- Seals the foot of a robot's camera head against rain where it stands on the pedestal. 200 a year.
- Datum: the head's vertical axis.
- Upper face: a cast flange, 130 mm square with 14 mm corners, hollow inside a 92 mm square.
- Lower face: a flat frame, larger than the flange, with a 100 mm square opening and 10 mm corners. Cables and a fitter's hand use it.
- Four M6 screws on a 116 mm circle, on the x and y axes, each in a metal ring 10 mm in diameter and 2 mm high. The rings carry the clamping force and set the gap.
- Two 4 mm dowels cross the gap at (57, 40) and (-57, -40).
- The head must not rock on the seal. IP55.

Because metal rings carry the head, the seal can be as soft as it likes without letting it rock. I cut it from 3 mm closed-cell EPDM foam, which the 2 mm gap squeezes by a third. Laser cutting needs no tool, and adhesive backing keeps the ring of foam on the frame while the head's foot is lowered.

Outside it matches the flange, 130 mm square with 14 mm corners; inside it matches the 100 mm opening, so it takes nothing from the passage. The band is 15 mm wide.

The screw holes are 9.6 mm and grip the 10 mm rings. They are also the narrow places: 2.2 mm of foam remains outside them and 3.2 mm inside, so a spray test should look there first. Holes of 4.2 mm let the dowels through.

The part in FreeCAD (millimetres):

```python
"""Base gasket."""

import math
import FreeCAD as App
import Part
from FreeCAD import Vector

DOWEL_D = 4
GASKET_T = 3
GASKET_STOP_D = 10
STOP_GRIP = 0.4
FOOT_PCD = 116
FOOT_OPENING = (100, 100, 10)
FOOT_DOWELS = [(57, 40), (-57, -40)]
BASE_FLANGE_W = 130


def circle_of(pcd, count, start=0):
    """Points on a pitch circle."""
    return [(pcd / 2 * math.cos(a := math.radians(start + 360 * k / count)), pcd / 2 * math.sin(a)) for k in range(count)]


def holes(points, d, depth):
    """Cutters for holes that start at these points and go up."""
    return [Part.makeCylinder(d / 2, depth, Vector(x, y, 0)) for x, y in points]


def rounded(w, h, r, t):
    """A centred plate with rounded corners."""
    plate = Part.makeBox(w, h, t, Vector(-w / 2, -h / 2, 0))
    return plate.makeFillet(r, [e for e in plate.Edges if e.BoundBox.ZLength > t / 2])


gasket = rounded(BASE_FLANGE_W, BASE_FLANGE_W, 14, GASKET_T)
gasket = gasket.cut(rounded(*FOOT_OPENING, GASKET_T))
gasket = gasket.cut(holes(FOOT_DOWELS, DOWEL_D + 0.2, GASKET_T))
gasket = gasket.cut(holes(circle_of(FOOT_PCD, 4), GASKET_STOP_D - STOP_GRIP, GASKET_T))

result = gasket
Part.show(result)
```
